- The fixed pivot of a leg's lower rocker on a walking toy. A child presses it in, and may pull it out again.
- Datum: the side case's middle plane, on the pivot's axis.
- Case boss: mouth at 7.5 mm, outside 6.5 mm. Its hole is 3.8 mm, 6.5 mm deep, narrowing at 0.6° a side, with a 0.3 mm lead-in. In half the bosses a dowel of the case's other half reaches to 2.6 mm from the datum, and leaves 4.9 mm for the shank.
- Rocker eye: 6.2 mm bore opening to 6.8 mm at its faces, lying 7.7 to 10.3 mm out; it must swing freely.
- Room: 21 mm from the datum.
- Design load: 25 N across the pivot, with the leg held still.
- Dry, indoors.
- 800,000 a year.

The peg has to be a bearing, a retainer and a handle at once, and at this volume one moulded piece of ABS does all three.

The shank is 4.4 mm long with the hole's taper. Its 3.7 mm core goes in easily, and four ribs, 4 mm across, crush to grip. That absorbs the scatter of both mouldings.

The journal is 6 mm, for 0.2 mm of play in the eye, and 3 mm long, for 0.4 mm of play endwise between the neck and the boss's mouth. The eye's lead-in can also slip a little over the boss's rim, which makes it nearly 0.6 mm. A 7.2 mm neck keeps the eye on.

With 25 N acting 1.8 mm outside the grip, the core sees 45 N mm over 4.9 mm³, or about 9 MPa, well within ABS.

A 9 mm flange takes the thumb's push. The flat wing, 7.5 × 6.5 mm, is for pulling and ends 19.6 mm out. The peg lies in the mould's parting with its wing flat, so it needs no slides.

The model, in build123d:

```python
"""Pivot peg. z = 0 is the boss's mouth, 7.5 mm from the case's middle plane, and +z points outward."""

import math
from functools import cache
from build123d import *

DRAFT = 0.6  # degrees
PLAY = 0.2  # running, on the diameter
BITE, KNURL_RIBS = 0.2, 4  # a knurl's crests over its hole, on the diameter
LEAD = 0.3  # lead-in chamfer
LEG_U, LEG_T = 9, 2.6
BOSS_U = 7.5
JOURNAL_D = 6
BOSS_BORE = 3.8
NECK_D, NECK_L, FLANGE_D, FLANGE_T = 7.2, 1.6, 9, 1
WING_W, WING_T, WING_L = 7.5, 2, 6.5
PIVOT_SHANK = 4.4


def drafted(outline, start, end):
    """An outline extruded along z, true at start and drafted toward its end."""
    base = Plane(origin=(0, 0, start), z_dir=(0, 0, end - start))
    with BuildPart() as part:
        extrude(Pos(0, 0, start) * outline, amount=abs(end - start), dir=base.z_dir)
        draft([face for face in part.faces() if abs(face.normal_at().Z) < 0.5], base, DRAFT)
    return part.part


def rod(diameter, start, end, lead=0.0, slope=0.0):
    """A plain round along z, with a lead-in at its end."""
    radius, way = diameter / 2 - slope * abs(end - start), math.copysign(lead, end - start)
    tip = [(radius, end - way), (radius - lead, end)] if lead else [(radius, end)]
    with BuildPart() as part:
        with BuildSketch(Plane.XZ):
            Polygon((0, start), (diameter / 2, start), *tip, (0, end), align=None)
        revolve(axis=Axis.Z)
    return part.part


def knurled(hole, start, end, bite=BITE):
    """A drafted pin along z with a straight knurl. Its core clears the socket; its ribs crush, and take up the mouldings' scatter."""
    crest, rib = (hole + bite) / 2, 0.5
    with BuildSketch() as section:
        Circle(hole / 2 - 0.06)
        with PolarLocations(crest - rib, KNURL_RIBS):
            RegularPolygon(rib, 4)
    with BuildPart() as pin:
        add(drafted(section.sketch, start, end))
        add(rod(2 * crest + 0.1, start, end, LEAD + 0.2), mode=Mode.INTERSECT)
    return pin.part


def peg(hole, length, journal):
    """Shoulder on z = 0, the knurled shank below it; journal, neck, flange and finger wing above."""
    with BuildPart() as part:
        add(knurled(hole, 0, -length))
        add(rod(JOURNAL_D, journal, 0, LEAD))
        add(rod(NECK_D, journal, journal + NECK_L))
        add(rod(FLANGE_D, journal + NECK_L, journal + NECK_L + FLANGE_T, LEAD))
        with BuildSketch(Plane.XZ) as wing:
            with Locations((0, journal + NECK_L + FLANGE_T)):
                Rectangle(WING_W, WING_L, align=(Align.CENTER, Align.MIN))
            fillet(wing.vertices().group_by(Axis.Y)[-1], 2.5)
        extrude(amount=WING_T / 2, both=True)
    return part.part


PIVOT_JOURNAL = LEG_U + LEG_T / 2 + PLAY - BOSS_U


@cache
def make_pivot_peg():
    return peg(BOSS_BORE, PIVOT_SHANK, PIVOT_JOURNAL)


result = make_pivot_peg()
```
